This bracket holds the central pivot of a balancing bar in front of a field robot's bridge. Put the datum where the pivot's axis, which points forward, meets the rear mounting face of its housing. The housing has an 88 mm spigot and four M10 threads on 114.3 mm, at 45° to the vertical, bolted from behind. Two horizontal 38.1 mm square bridge tubes run across, 58 mm above and 92 mm below the axis, with their front faces 117.5 mm behind the datum. Clamps come over each tube from behind, centred 162 mm to either side, each 120 mm long and 102 mm wide with four M8 bolts on a 70 mm square. The bar pushes up or down with 2.5 kN, 42 mm ahead of the datum. Forty a year are needed, for use in rain and dust.

The pivot must stand 117.5 mm off two tubes and stay square to them. A welded box would do it, but one folded hat section needs no weld and no jig. I cut it from 5 mm S355, fold it with 10 mm inside radii and powder coat it.

The web takes the housing, with an 88.5 mm hole for the spigot and four 11 mm bolt holes. The hat is open above and below, so the bolts can be reached from behind. Its side walls stand on edge to the load and grow from 160 mm tall at the web to 252 mm at the feet, where they span both clamps. The load's moment at the tubes is 2.5 × 0.16 = 0.4 kN m. Two 5 mm walls of that height see about 4 MPa, so the flat web and feet are what a proof load should test.

The feet reach 222 mm from the middle, to the ends of the clamps. Six slots in them save about 0.35 kg.

The model, in CadQuery:

```python
"""Rocker bracket. A hat section on both front bridge tubes; z = 0 is the face for the pivot housing."""

import cadquery as cq

TUBE = 38.1
HALF_TUBE = TUBE / 2
PLATE, THICK_PLATE, WIDE_R = 5, 8, 10
BRIDGE_Y = 235
BRIDGE_Z = 1773
CLEAR = {3: 3.4, 4: 4.5, 5: 5.5, 6: 6.6, 8: 9, 10: 11, 12: 13.5, 16: 16.3}
CLAMP_LENGTH = 120
CLAMP_WIDTH = 102
CLAMP_PITCH = 70
CLAMP_HOLES = [(i * CLAMP_PITCH / 2, j * CLAMP_PITCH / 2) for i in (-1, 1) for j in (-1, 1)]
BEAM_HEIGHT = 101.6
BRIDGE_PITCH = BEAM_HEIGHT + 2 * PLATE + TUBE
STUD_CIRCLE = 114.3
HOUSING_R = 44
HOUSING_FACE = -58
HOUSING_BOLTS, HOUSING_TURN = 4, 45
ROCKER_Z = 1790
ROD_Y = -414
BALL_WIDTH = 21
BALL_SPACER = 2
BALL_GAP = BALL_WIDTH + 2 * BALL_SPACER
BAR_FACE_Y = ROD_Y - BALL_GAP / 2 - THICK_PLATE
BRACKET_CLAMP_X = 162
BRACKET_HALF = 102

WIDE_BEND = PLATE + WIDE_R
ROCKER_FACE_Y = BAR_FACE_Y + PLATE
BRACKET_FACE_Y = ROCKER_FACE_Y - HOUSING_FACE

flat = BRACKET_HALF - WIDE_BEND
wall = -BRIDGE_Y - HALF_TUBE - BRACKET_FACE_Y - 2 * WIDE_BEND
middle, tall, web_tall = BRIDGE_Z - ROCKER_Z, BRIDGE_PITCH + CLAMP_WIDTH, 160
wall_end = -WIDE_BEND - wall
bottom = wall_end - WIDE_BEND
foot_start = BRACKET_HALF + WIDE_R
foot_end = BRACKET_CLAMP_X + CLAMP_LENGTH / 2

# the hat section, right half
section = (
    cq.Workplane("XZ")
    .moveTo(0, 0)
    .lineTo(flat, 0)
    .tangentArcPoint((BRACKET_HALF, -WIDE_BEND), relative=False)
    .lineTo(BRACKET_HALF, wall_end)
    .tangentArcPoint((foot_start, bottom + PLATE), relative=False)
    .lineTo(foot_end, bottom + PLATE)
    .lineTo(foot_end, bottom)
    .lineTo(foot_start, bottom)
    .tangentArcPoint((BRACKET_HALF - PLATE, wall_end), relative=False)
    .lineTo(BRACKET_HALF - PLATE, -WIDE_BEND)
    .tangentArcPoint((flat, -PLATE), relative=False)
    .lineTo(0, -PLATE)
    .close()
    .extrude(tall, both=True)
)

# the outline seen from the side: the walls widen from the web to the feet
outline = (
    cq.Workplane("YZ")
    .polyline([
        (web_tall / 2, 0),
        (web_tall / 2, -WIDE_BEND),
        (middle + tall / 2, wall_end),
        (middle + tall / 2, bottom),
        (middle - tall / 2, bottom),
        (middle - tall / 2, wall_end),
        (-web_tall / 2, -WIDE_BEND),
        (-web_tall / 2, 0),
    ])
    .close()
    .extrude(2 * BRACKET_CLAMP_X, both=True)
)

half = section.intersect(outline).edges("|Z and >X").fillet(8)

# clamp holes and slots in the foot
foot = cq.Workplane("XY", origin=(BRACKET_CLAMP_X, middle, bottom))
half = half.cut(
    foot.pushPoints([(x, i * BRIDGE_PITCH / 2 + y) for i in (-1, 1) for x, y in CLAMP_HOLES])
    .circle(CLEAR[8] / 2)
    .extrude(PLATE)
).cut(
    foot.pushPoints([(4, i * BRIDGE_PITCH / 2) for i in (-1, 0, 1)])
    .slot2D(62, 26)
    .extrude(PLATE)
)

bracket = half.mirror("YZ", union=True)

# pivot housing and its bolts in the web
web = cq.Workplane("XY", origin=(0, 0, -PLATE))
bracket = bracket.cut(web.circle(HOUSING_R + 0.25).extrude(PLATE)).cut(
    web.polarArray(STUD_CIRCLE / 2, HOUSING_TURN, 360, HOUSING_BOLTS)
    .circle(CLEAR[10] / 2)
    .extrude(PLATE)
)

result = bracket
```
